A driverless towing vehicle carries its electronics in a low nose. This part is the nose's front skin.

Positions in mm: x from the centre line, y from the step behind the nose (forward is negative), z from the floor.

- It joins the two side walls, whose front edges stand at y −236, between x 194 and 200 on each side.
- It covers the edges of two plates: the nose floor (underside z 105) and the nose top (upper face z 245). Both have a flat front at y −295, from x −83 to 83, and corners cut back from there at 28°.
- A sounder of about 60 mm diameter sits behind each cut-back corner, centred at x ±142, z 179. It must be heard, and warm air must get out.
- A separate bumper takes collisions; the skin sees only knocks.
- Indoor, dusty air; visible from all sides.
- 200 a year.

Flat facets suit the plates behind, so the skin is a single strip with two 28° bends. It is laser-cut from 3 mm S235, welded into the body and powder-coated with it. A pressed, rounded nose would need a tool that 200 a year don't pay for.

The strip is 140 mm high, from the underside of the floor to the top face, and covers both plates' edges. The bends have a 3 mm inside radius. Each end stops with its inner corner at the side wall's inner edge, which leaves an open corner to fill with weld and grind flush.

Each facet has seven upright slots, 56 × 5 mm at 8.8 mm pitch, in front of its sounder. The field is 58 mm wide, about the sounder's width, and opens some 1,900 mm². At 5 mm the slots are too narrow for a finger. The slots are cut in the same laser pass as the outline.

The model, in CadQuery:

```python
"""Nose shell. x and y are the brief's; z = 0 is the skin's lower edge, 105 above the floor."""

import math
import cadquery as cq

WIDTH = 400
WALL = 6
SKIN = 3
INNER = WIDTH / 2 - WALL
NOSE_Y, NOSE_FLAT, FACET = -298, 84, 28
NOSE_TOP = 245
NOSE_BOTTOM = 105
VENT_X, VENT_Z, VENT_SLOT, VENT_PITCH, VENTS = 142, 179, (56, 5), 8.8, 7
FORE = cq.Location((0, 0, 0), (1, 0, 0), 90)


def nose(inset=0.0, half=INNER):
    """The faceted front in plan, so far inside the shell's face, from -half to half."""
    a = math.radians(FACET)
    crease, end = NOSE_FLAT - inset * math.tan(a / 2), NOSE_Y + (half - NOSE_FLAT) * math.tan(a) + inset / math.cos(a)
    return [(-half, end), (-crease, NOSE_Y + inset), (crease, NOSE_Y + inset), (half, end)]


def facet(side, x):
    """A place at the foot of a corner facet, z = 0: its x runs along the facet and its y inward."""
    return cq.Location((side * x, nose(0, x)[-1][1], 0), (0, 0, 1), side * FACET)


SPEAKERS = [facet(s, VENT_X) for s in (-1, 1)]

face = nose(0, INNER + SKIN * math.sin(math.radians(FACET)))
back = nose(SKIN)

shell = (
    cq.Workplane("XY")
    .polyline(face + back[::-1])
    .close()
    .extrude(NOSE_TOP - NOSE_BOTTOM)
    # the bends: inside radius SKIN, outside radius SKIN more
    .edges("|Z")
    .filter(lambda e: abs(e.Center().y - (NOSE_Y + SKIN)) < 0.01)
    .fillet(SKIN)
    .edges("|Z")
    .edges("<Y")
    .fillet(2 * SKIN)
)

for place in SPEAKERS:
    vents = (
        cq.Workplane(cq.Plane(place * cq.Location((0, 0, VENT_Z - NOSE_BOTTOM)) * FORE))
        .rarray(VENT_PITCH, 1, VENTS, 1)
        .slot2D(*VENT_SLOT, angle=90)
        .extrude(-SKIN)
    )
    shell = shell.cut(vents)

result = shell
```
